A show robot carries its name on the front of its wooden body, and visitors should read it from about five metres. Design the blank that takes the lettering; letters about 40 mm high are added by hand afterwards.

The blank lies on a flat, dark front panel, between two side walls 180 mm apart that stand 3 mm proud of it. With the floor that the robot stands on as datum, the one screw head below ends at a height of 272 mm, and an ornament above is stuck on from about 343 mm upwards; near the middle its fur hangs down to 332 mm. The blank's centre line is at 314 mm. Nothing loads the blank except a passing hand. It stays indoors. The owner may want a different name later, so a new one should cost next to nothing. Two a year.

This piece carries paint and letters, nothing else, so I make it of 0.5 mm card. A replacement costs almost nothing, and the side walls, 3 mm proud, shelter its two ends from being caught. The long edges lie open, but stand only 0.5 mm high and are glued down.

It is 179.2 mm wide, which leaves 0.4 mm at each wall: it looks as if it runs across the whole front, yet drops in without trimming. At 53 mm high it leaves 13 mm to spare round 40 mm letters, and fits the free band of 71 mm between the screw head and the ornament's foot. The fur hides the top 8.5 mm near the middle, so the letters are set low.

A laser cuts the rectangle cleanly without a die. Light paint makes the ground for the letters, in contrast to the dark panel. The strip has no holes, because glue holds it flat over its whole back.

The part in build123d (millimetres):

```python
"""Name strip. The origin is the middle of its lower edge, 287.5 mm above the floor; y runs up, z out from the panel."""

from build123d import *

BOX_W = 198
SIDE_T = 9
BOX_IN = BOX_W - 2 * SIDE_T
PANEL_GAP = 0.4
STRIP_H = 53
STRIP_T = 0.5
width = BOX_IN - 2 * PANEL_GAP
height = STRIP_H
thickness = STRIP_T
holes = ()

with BuildPart() as board:
    with BuildSketch():
        Rectangle(width, height, align=(Align.CENTER, Align.MIN))
        for d, places in holes:
            with Locations(*places):
                Circle(d / 2, mode=Mode.SUBTRACT)
    extrude(amount=thickness)

result = board.part
```
